A vertical robot axis is driven through a 4:1 toothed belt stage, and this part must join the motor to the axis and house the belt. The datum is the output shaft's axis on the drive block's side face, which has M4 threads on a 24 mm square round it. The bought pulleys have 60 and 15 teeth of 3 mm pitch, with a closed 75-tooth belt, 10 wide, which puts the motor's axis 51.7 away. The belt runs 13.5 to 23.5 off that face, and the pulleys reach 25. The large pulley's hub is 19 across. The motor's 40 mm flange lies in the plane of the face, with a 30 mm pilot and M4 holes on a 32.5 mm square; peak belt pull is about 134 N. The head is carried along, so weight counts. Volume: 60 a year.

Motor, shaft and belt need one stiff plate with a rim, so I mill an open case from 6061-T6: 113.7 × 67 × 26, with a 5 mm floor and 3 mm walls. Casting tools would not pay at 60 a year.

The large pulley with its belt is 58.9 across. The 61 mm pocket leaves 1 mm each side, and the rim stands 1 mm above the pulleys. A closed belt can't be shortened, so the motor's pilot and screw holes are slots that let it slide 1.5 mm either way.

Four countersunk M4 screws round the shaft fix the case. Their heads lie flush, clear of the pulley above. A 21 mm hole passes the 19 mm hub.

The pocket's corners have a 14 mm radius. That suits a large cutter and leaves enough metal for four M3 lid threads, each with over 2 mm of wall round it.

CAD program (build123d, mm):

```python
"""Z belt case."""

import itertools
import math
from collections import namedtuple
from build123d import *

PITCH = {3: 0.5, 4: 0.7, 5: 0.8, 6: 1, 8: 1.25, 12: 1.75}
CLEAR = {3: 3.4, 4: 4.5, 5: 5.5, 6: 6.6, 8: 9}
FLAT_HEAD = 2.24
Form = namedtuple("Form", "pitch back land depth foot tip")
HTD3 = Form(3, 0.8, 0.38, 1.1, 0.85, 0.45)
SIDE_SCREW = 12
Servo = namedtuple("Servo", "flange pilot bolt shaft stub length")
Z_SERVO = Servo(40, 30, 16.26, 8, 25, 92)
LARGE_HUB_D = 19
Hub = namedtuple("Hub", "d m length out seat")
Z_HUB = Hub(22, 3, 10, 7, 4)
Stage = namedtuple("Stage", "name servo hub form small large teeth belt width reach depth")
Z_STAGE = Stage("Z", Z_SERVO, Z_HUB, HTD3, 15, 60, 75, 10, 67, 28.5, 26)
CASE_FLOOR = 5
CASE_WALL = 3
CASE_R = 6
CASE_EDGE = 4.5
MOTOR_SLIDE = 1.5
DOWN = (Align.CENTER, Align.CENTER, Align.MAX)
CUT = Mode.SUBTRACT
RIGHT = (1, 0, 0)
BACK = (0, 1, 0)
ABOVE = (0, 0, 1)


def at(point, z=ABOVE, x=None):
    """A place at point whose z axis looks along z."""
    return Plane(point, x_dir=x or (BACK if z[0] else RIGHT), z_dir=z).location


def both(value, middle=0):
    return middle - value, middle + value


def grid(xs, ys, zs):
    """All points that these coordinates give; each is one number or several."""
    return list(itertools.product(*[v if isinstance(v, (tuple, list)) else [v] for v in (xs, ys, zs)]))


def drilled(points, face, d, depth):
    """Holes from points on a face that looks along face."""
    with Locations(*[at(p, face) for p in points]):
        Cylinder(d / 2, depth, align=DOWN, mode=CUT)


def tapped(points, face, m, depth, blind=False):
    drilled(points, face, m, depth)
    if blind:
        drilled(points, face, m - PITCH[m], depth + 2 * PITCH[m])


def coned(points, face, d, small):
    """A 90 degree cone from diameter d down to small: a countersink or a lead-in."""
    with Locations(*[at(p, face) for p in points]):
        Cone(small / 2, d / 2, (d - small) / 2, align=DOWN, mode=CUT)


def countersunk(points, face, m, depth):
    drilled(points, face, CLEAR[m], depth)
    coned(points, face, FLAT_HEAD * m, CLEAR[m])


def pitch_radius(form, teeth):
    return form.pitch * teeth / (2 * math.pi)


def bolt_square(half, z, x=0):
    return grid(both(half, x), both(half), z)


def centres(stage):
    """The distance between the pulleys at which the stage's belt is taut."""
    large, small = pitch_radius(stage.form, stage.large), pitch_radius(stage.form, stage.small)
    lean = 0
    for _ in range(30):
        run = stage.teeth * stage.form.pitch / 2 - math.pi / 2 * (large + small) - lean * (large - small)
        lean = math.atan2(large - small, run)
    return round(run / math.cos(lean), 2)


def case_outline(stage, inset=0, radius=CASE_R):
    length = stage.width / 2 + centres(stage) + stage.reach
    with BuildSketch() as outline:
        with Locations((length / 2 - stage.width / 2, 0)):
            RectangleRounded(length - 2 * inset, stage.width - 2 * inset, radius)
    return outline.sketch


def lid_holes(stage, z):
    return grid((CASE_EDGE - stage.width / 2, centres(stage) + stage.reach - CASE_EDGE), both(stage.width / 2 - CASE_EDGE), z)


stage = Z_STAGE

with BuildPart() as case:
    extrude(case_outline(stage), stage.depth)
    extrude(Pos(0, 0, CASE_FLOOR) * case_outline(stage, CASE_WALL, 14), stage.depth, mode=CUT)
    with BuildSketch():
        Circle(LARGE_HUB_D / 2 + 1)
        with Locations((centres(stage), 0)):
            SlotCenterToCenter(2 * MOTOR_SLIDE, stage.servo.pilot + 0.2)
        with Locations(*bolt_square(stage.servo.bolt, 0, centres(stage))):
            SlotCenterToCenter(2 * MOTOR_SLIDE, CLEAR[4])
    extrude(amount=CASE_FLOOR, mode=CUT)
    countersunk(bolt_square(SIDE_SCREW, CASE_FLOOR), ABOVE, 4, CASE_FLOOR)
    tapped(lid_holes(stage, stage.depth), ABOVE, 3, 7, blind=True)

result = case.part
```
